Close the underside of a quadcopter's rotor pod and let the motor's warm air out, about 5.5 W. Datum: rotor axis, 0° outward along the arm, z up from the seat on the shell.

- Seat: a recess 0.6 mm deep, of 23.2 mm radius about the rotor axis and 12.6 mm about the motor axis, which lies 16.8 mm inboard.
- Motor: a 20 mm can down to z −9.5, with a 6 mm boss down to z −11.
- Fixing: 2 x 8 mm tapping screws at radius 18, ±52° and ±120°. They pass 1.4 mm of shell and need 4.5 mm of thread beyond.
- With this part in place, screws with a 3.8 mm head must still pass up, and a driver after them, at radius 15, ±28°, at radius 17.2, ±76°, and at radius 20, 0°.

It faces grass and dust in dry weather. We use 120,000 a year.

A cup in ABS, injection moulded with 1.4 mm walls, covers both axes: a cone from 23 mm radius at the seat to 11.2 mm at the floor, and a round lobe of 12.4 mm radius for the motor. The floor's underside is at z −13 and its inner face 0.6 mm below the end of the motor's boss, with a 7 mm hole under each axis.

The four screws sit in deep wells. Their heads bear at z −2, so an 8 mm screw has 8 − 2 − 1.4 = 4.6 mm left for its thread.

Six radial vents from 12.8 to 20 mm radius do two jobs. All let air out, and four of them lie under the screws at ±28° and ±76°, so screw and driver go through them: at radius 15 they are about 4.3 mm wide, for a 3.8 mm head. A separate 4.1 mm hole passes the screw at 0°.

Six smaller slots ring the motor lobe, where the warm air leaves the can. All openings run straight down, so the mould needs no slides.

The part in CadQuery (millimetres):

```python
"""Pod bottom. The origin lies on the rotor axis, 16 mm above the seat, so the seat is at z -16 here."""

import math
import cadquery as cq

WALL = 1.4
CLEAR_D = 2.3
WELL_D = 4.3
WELL_BOSS_D = 6.7
POD_SEAT = -16
POD_SCREW_R, POD_SCREW_ANGLES, RING_SCREW_R = 18, (52, -52, 120, -120), 20
COVER_POST_ANGLES = (76, -76)
GUARD_SCREW_ANGLES = (28, -28)
CONE_R, CONE_TIP_R, CONE_BOTTOM, LOBE_R, CONE_HOLE_D, CONE_SEAT = 23, 11.2, -29, 12.4, 7, -18
VENT_ANGLES, VENT_IN, VENT_OUT, DRIVER_HOLE_D = (*GUARD_SCREW_ANGLES, *COVER_POST_ANGLES, 99, -99), 12.8, 20, 4.1
LOBE_VENT_ANGLES = (105, 135, 165, 195, 225, 255)
MODULE = 0.4
PINION_TEETH = 12
GEAR_TEETH = 72
MOTOR_OFFSET = MODULE * (PINION_TEETH + GEAR_TEETH) / 2


def lean(height, angle):
    return abs(height) * math.tan(math.radians(angle))


def round_pod(r, angles):
    return [cq.Location((0, 0, 0), (0, 0, 1), a) * cq.Location((r, 0, 0)) for a in angles]


def copies(shape, places):
    return cq.Workplane("XY").newObject([shape.val().moved(place) for place in places])


MOTOR_AT = cq.Location((-MOTOR_OFFSET, 0, 0))
POD_POSTS = round_pod(POD_SCREW_R, POD_SCREW_ANGLES)


def post(d, z0, z1, draft):
    """A round boss or core pin, d across at z0, that narrows toward z1."""
    radii = (d / 2, d / 2 - lean(z1 - z0, draft))[::1 if z1 > z0 else -1]
    cone = cq.Solid.makeCone(*radii, abs(z1 - z0), cq.Vector(0, 0, min(z0, z1)), cq.Vector(0, 0, 1))
    return cq.Workplane(obj=cone)


def pin(d, z0, z1):
    return cq.Workplane("XY", origin=(0, 0, z0)).circle(d / 2).extrude(z1 - z0)


def block(length, width, z0, z1, draft=1.0):
    """A rib, pad or window, length x width at z0, that narrows toward z1."""
    less = lean(z1 - z0, draft)
    return (
        cq.Workplane("XY", origin=(0, 0, z0))
        .rect(length, width)
        .workplane(offset=z1 - z0)
        .rect(length - 2 * less, width - 2 * less)
        .loft(ruled=True)
    )


def pod_bottom_body(inset=0.0):
    return (
        cq.Workplane("XZ")
        .polyline([
            (0, CONE_BOTTOM + inset),
            (CONE_TIP_R - 0.4 * inset, CONE_BOTTOM + inset),
            (CONE_R - 0.1 - inset, POD_SEAT - 1.6 + 0.4 * inset),
            (CONE_R - inset, POD_SEAT),
            (0, POD_SEAT),
        ])
        .close()
        .revolve(360, (0, 0, 0), (0, 1, 0))
        .union(copies(post(2 * (LOBE_R - inset), POD_SEAT, CONE_BOTTOM + inset, 1), [MOTOR_AT]))
    )


def vent_outline(more):
    half = [(VENT_OUT + more, VENT_OUT / 7.5 + more), (VENT_IN - more, VENT_IN / 7.5 + more)]
    return [(x, -y) for x, y in half[::-1]] + half


def pod_bottom_room():
    return (
        pod_bottom_body(WALL)
        .cut(copies(post(WELL_BOSS_D, POD_SEAT, CONE_BOTTOM, -1), POD_POSTS))
        .cut(copies(block(5, 5, POD_SEAT, CONE_SEAT - 1, -1), round_pod(POD_SCREW_R + 3, POD_SCREW_ANGLES)))
    )


# Vents, screw wells, the way for the screw at 0 degrees and the two holes in the floor.
vent = (
    cq.Workplane("XY", origin=(0, 0, CONE_BOTTOM - 1))
    .polyline(vent_outline(0.3))
    .close()
    .workplane(offset=POD_SEAT - 1.5 - (CONE_BOTTOM - 1))
    .polyline(vent_outline(0))
    .close()
    .loft(ruled=True)
)
lobe_vent = block(3.4, 2.6, CONE_BOTTOM - 1, CONE_BOTTOM + 6)
screw_well = post(WELL_D, CONE_SEAT, CONE_BOTTOM, -1).union(pin(CLEAR_D, CONE_SEAT, POD_SEAT))
driver_way = post(DRIVER_HOLE_D, POD_SEAT, CONE_BOTTOM, -1)
floor_hole = pin(CONE_HOLE_D, CONE_BOTTOM - 1, CONE_BOTTOM + WALL)

result = (
    pod_bottom_body()
    .cut(pod_bottom_room())
    .cut(copies(vent, round_pod(0, VENT_ANGLES)))
    .cut(copies(lobe_vent, [MOTOR_AT * place for place in round_pod(LOBE_R - 0.9, LOBE_VENT_ANGLES)]))
    .cut(copies(screw_well, POD_POSTS))
    .cut(driver_way.translate((RING_SCREW_R, 0, 0)))
    .cut(copies(floor_hole, [cq.Location((0, 0, 0)), MOTOR_AT]))
)
```
